At the free end of a ball-screw slide, a block must carry the screw's loose bearing. Forty a year.

Datum: the top face of the slide's base at its end, on the centreline. The base is 90 mm wide and 15 mm thick. The screw's axis is 43 mm up. Its bearing is a 6000 (10 x 26 x 8 mm), which sits from 5 to 13 mm in and must be free to shift as the screw warms.

In the base, 8 mm from the end, are two 5 mm dowels at ±26, standing 6 mm proud, and two M6 threads at ±37. A cover strip rests 67 mm up, held by M4 screws at ±15, 5 mm from the end.

Two rubber buffers with M4 studs, 6 mm long, stop the carriage at ±28, 27 mm up. The carriage's last position is 22 mm from the end. Driven into them at full motor force, it pushes with 2100 N.

The carriage's last position less the buffer leaves 16 mm, and the block uses all of it. It is milled from 6061, 90 mm wide and 67 mm high, so the cover strip lies directly on top.

The bearing's seat is bored to 26.02 mm and 12 mm deep from the carriage side. An 8 mm bearing then has 1 mm of room behind it and 3 mm in front, and slides as the screw grows. A 21 mm hole goes on through the remaining 4 mm.

The dowel holes are reamed to 5.01 mm, a slip fit, so the block finds its place and can come off again.

The buffers decide the screws. 2100 N at 27 mm, tipping the block over its 8 mm half thickness, pulls with 7.1 kN, or 3.5 kN on each M6. That is well below their tightening force. Their heads are sunk 39 mm deep, which leaves 28 mm under them for a common 40 mm screw.

The model, in CadQuery:

```python
"""Idle block."""

import math
import cadquery as cq

BOTH = (1, -1)
PITCH = {3: 0.5, 4: 0.7, 5: 0.8, 6: 1, 8: 1.25, 10: 1.5, 16: 2}
CLEAR = {3: 3.4, 4: 4.5, 5: 5.5, 6: 6.6, 8: 9, 10: 11}
SPOTFACE = {4: 8, 5: 10, 6: 11, 8: 14}
DOWEL_L = 12
SLIP = 5.01
SLIDE_W = 90
SLIDE_T = 15
SCREW_Z = 58
COVER_Z = 82
BLOCK_T = 16
BLOCK_SCREW_Y = 37
BLOCK_DOWEL_Y = 26
BLOCK_GRIP = 28
BUFFER_AT = (28, 42)
COVER_SCREW_Y = 15
IDLE_SEAT = 26.02

# Stands across a slide's base: the screw's axis is z, and y points away from the base.
foot = SLIDE_T - SCREW_Z
top = COVER_Z - SCREW_Z
BUFFERS = [(s * BUFFER_AT[0], BUFFER_AT[1] - SCREW_Z) for s in BOTH]

front = cq.Workplane("XY", origin=(0, 0, BLOCK_T))
upper = cq.Workplane("ZX", origin=(0, top, 0))
base = cq.Workplane("XZ", origin=(0, foot, 0))

idle = (
    cq.Workplane("XY", origin=(0, foot, 0))
    .box(SLIDE_W, top - foot, BLOCK_T, centered=(True, False, False))
)

# Holes for cap screws, with grip left under the head.
idle = (
    idle.copyWorkplane(upper)
    .pushPoints([(BLOCK_T / 2, s * BLOCK_SCREW_Y) for s in BOTH])
    .cboreHole(CLEAR[6], SPOTFACE[6], COVER_Z - SLIDE_T - BLOCK_GRIP)
)

# Reamed holes for half a dowel.
idle = (
    idle.copyWorkplane(base)
    .pushPoints([(s * BLOCK_DOWEL_Y, BLOCK_T / 2) for s in BOTH])
    .hole(SLIP, DOWEL_L / 2 + 0.5)
)

# A bore with a lead-in.
idle = (
    idle.copyWorkplane(front)
    .pushPoints([(0, 0)])
    .cboreHole(21, IDLE_SEAT, 12)
    .faces(">Z").edges("%CIRCLE").chamfer(0.5)
)

idle = idle.copyWorkplane(front).pushPoints(BUFFERS).hole(4)

# Blind threads: the core hole runs three pitches past the thread.
cover_screws = [(BLOCK_T / 2 - 3, s * COVER_SCREW_Y) for s in BOTH]
idle = (
    idle.copyWorkplane(upper)
    .pushPoints(cover_screws)
    .hole(4, 8)
    .copyWorkplane(upper)
    .pushPoints(cover_screws)
    .hole(round(4 - PITCH[4] + 0.01, 1), 8 + math.ceil(3 * PITCH[4]))
)

result = idle
```
